- Closes the far end of the hollow aluminium base on which a saw's sliding table runs.
- Datum: the middle of the T-slot's mouth in the base's underside; y across, z up.
- The base is 93 mm high. Its sides at the ball races lie at y = -50 and 60 mm. Steel race strips lie in grooves in these sides, open at the end, and must not creep out.
- Below the races the base's outline runs through these corners (y, z): (60, 26), (40, 0), (-56, 0), (-56, 30), (-40, 40), (-40, 46) and (-50, 56) mm.
- A channel in its top runs from y = -33 to 43 mm, with its floor at z = 80 mm.
- M5 threads in the end: y = 5 mm, z = 29 and 64 mm.
- The T-slot is 24 mm wide inside, from z = 5 to 14 mm. Nuts of 23 x 8 mm must still go in.
- Room: the table passes over this end. Its parts come to y = -52.5 and 62.5 mm, and a stop in the channel comes down to z = 82 mm.
- Wood dust; light knocks. 600 a year.

It is a cover with almost no load, so 2 mm steel sheet is enough. Laser cutting makes the outline, holes and opening in one pass, with no tool to pay for at 600 a year. The plate is powder coated.

The outline follows the base, except at the ball races. There the plate runs straight past the grooves and covers the ends of the strips, so they cannot creep out. It also keeps dust out of the hollow cells and covers their sawn edges.

It must not stand out past the base, because the table runs over this end. Its sides stay 2.5 mm from the table's nearest parts. The channel is cut out down to its floor, which leaves 2 mm under the passing stop.

An opening of 24 x 9 mm lies over the wide part of the T-slot. A nut can be added later without taking the plate off. Two 5.5 mm holes take the M5 screws.

The part in build123d (millimetres):

```python
"""Base end plate. The brief's datum, the middle of the T-slot's mouth, lies here at y = -212, z = -164; the face at x = 2 lies on the base."""

import math
from functools import cache
from build123d import *

TABLE_Z = 854
LEDGE_Z = 690
LEG_Y = -212
BASE_BOTTOM = LEDGE_Z - TABLE_Z
BASE_TOP = -71
BASE_FLOOR = -84
RACE_Y, RACE_Z, BALL_D, RACE_GAP = (-264, -150), -82, 12, 4
RACE_W, RACE_T, RACE_BEVEL = 6, 1.5, 30  # two dovetailed strips in each vee
BASE_PORTS = [(-207, -100), (-207, -135)]
END_PLATE_T = 2
X, Y, Z = Vector(1, 0, 0), Vector(0, 1, 0), Vector(0, 0, 1)
AXES = {"x": X, "y": Y, "z": Z}
ADD = Mode.ADD
CUT = Mode.SUBTRACT


def polar(radius, angle, centre=(0, 0)):
    return centre[0] + radius * math.cos(math.radians(angle)), centre[1] + radius * math.sin(math.radians(angle))


def swung(point, angle, centre=(0, 0)):
    u, v = point[0] - centre[0], point[1] - centre[1]
    return polar(math.hypot(u, v), math.degrees(math.atan2(v, u)) + angle, centre)


def across(axis, at):
    return {"x": Plane.YZ.offset(at), "y": Plane.XZ.offset(-at), "z": Plane.XY.offset(at)}[axis]


def pull(sketch, axis, start, end, mode):
    extrude(sketch.sketch, amount=end - start, dir=AXES[axis], mode=mode)


def outline(corners):
    """A face from corners (u, v), or (u, v, radius) where they are rounded."""
    if sum(a[0] * b[1] - b[0] * a[1] for a, b in zip(corners, [*corners[1:], corners[0]])) < 0:
        corners = corners[::-1]
    points, turns = [Vector(*c[:2]) for c in corners], []
    for k, corner in enumerate(corners):
        here = points[k]
        if len(corner) == 2 or not corner[2]:
            turns.append([here])
            continue
        back, ahead = (points[k - 1] - here).normalized(), (points[(k + 1) % len(points)] - here).normalized()
        half = math.acos(back.dot(ahead)) / 2
        reach, rise = corner[2] / math.tan(half), corner[2] / math.sin(half) - corner[2]
        turns.append([here + back * reach, here + (back + ahead).normalized() * rise, here + ahead * reach])
    edges = []
    for turn, following in zip(turns, [*turns[1:], turns[0]]):
        if len(turn) == 3:
            edges.append(Edge.make_three_point_arc(*turn))
        if (turn[-1] - following[0]).length > 1e-6:
            edges.append(Edge.make_line(turn[-1], following[0]))
    return Face(Wire(edges))


def oblong(u0, u1, v0, v1, radius=0):
    return [(u0, v0, radius), (u1, v0, radius), (u1, v1, radius), (u0, v1, radius)]


def centred(width, height, radius=0, at=(0, 0)):
    return oblong(at[0] - width / 2, at[0] + width / 2, at[1] - height / 2, at[1] + height / 2, radius)


def prism(axis, corners, start, end, mode=ADD):
    face = outline(corners)
    with BuildSketch(across(axis, start)) as sketch:
        add(face)
    pull(sketch, axis, start, end, mode)


def boss(axis, centres, d, start, end, mode=ADD):
    with BuildSketch(across(axis, start)) as sketch:
        with Locations(*(centres if isinstance(centres, list) else [centres])):
            Circle(d / 2)
    pull(sketch, axis, start, end, mode)


def holes(axis, centres, d, start, end):
    boss(axis, centres, d, start, end, CUT)


def race_section(top=BALL_D / 2):
    """A race strip, from its back up to this far from the balls' centres."""
    back = BALL_D / 2 + RACE_T
    half = RACE_W / 2 - (back - top) * math.tan(math.radians(RACE_BEVEL))
    return [(top, -half), (back, -RACE_W / 2), (back, RACE_W / 2), (top, half)]


def vee(y, side):
    """The groove with the seats of two race strips, from its lower edge to its upper, beside the balls at y."""
    land = BALL_D / 2 + 0.2
    apex = land * math.sqrt(2)
    upper = [*(swung(corner, 45) for corner in race_section(land)), (RACE_GAP / 2, apex - RACE_GAP / 2)]
    return [(y + side * u, RACE_Z + v) for u, v in [*((u, -v) for u, v in upper[::-1]), (apex, 0), *upper]]


def base_section(vees):
    front, back = RACE_Y[0] + RACE_GAP / 2, RACE_Y[1] - RACE_GAP / 2
    return [(-268, BASE_BOTTOM, 2), (-172, BASE_BOTTOM, 2), (back, -138, 4), *vee(RACE_Y[1], -1) * vees, (back, BASE_TOP), (-169, BASE_TOP, 3), (-169, BASE_FLOOR, 1), (-245, BASE_FLOOR, 1), (-245, BASE_TOP, 3),
            (front, BASE_TOP), *vee(RACE_Y[0], 1)[::-1] * vees, (front, -108, 2), (-252, -118, 2), (-252, -124, 2), (-268, -134, 2)]


def base_cap(t):
    prism("x", base_section(False), 0, t)
    holes("x", BASE_PORTS, 5.5, 0, t)
    prism("x", centred(24, 9, 1, (LEG_Y, BASE_BOTTOM + 9.5)), 0, t, CUT)


@cache
def make_base_end_plate():
    with BuildPart() as p:
        base_cap(END_PLATE_T)
    return p.part


result = make_base_end_plate()
```
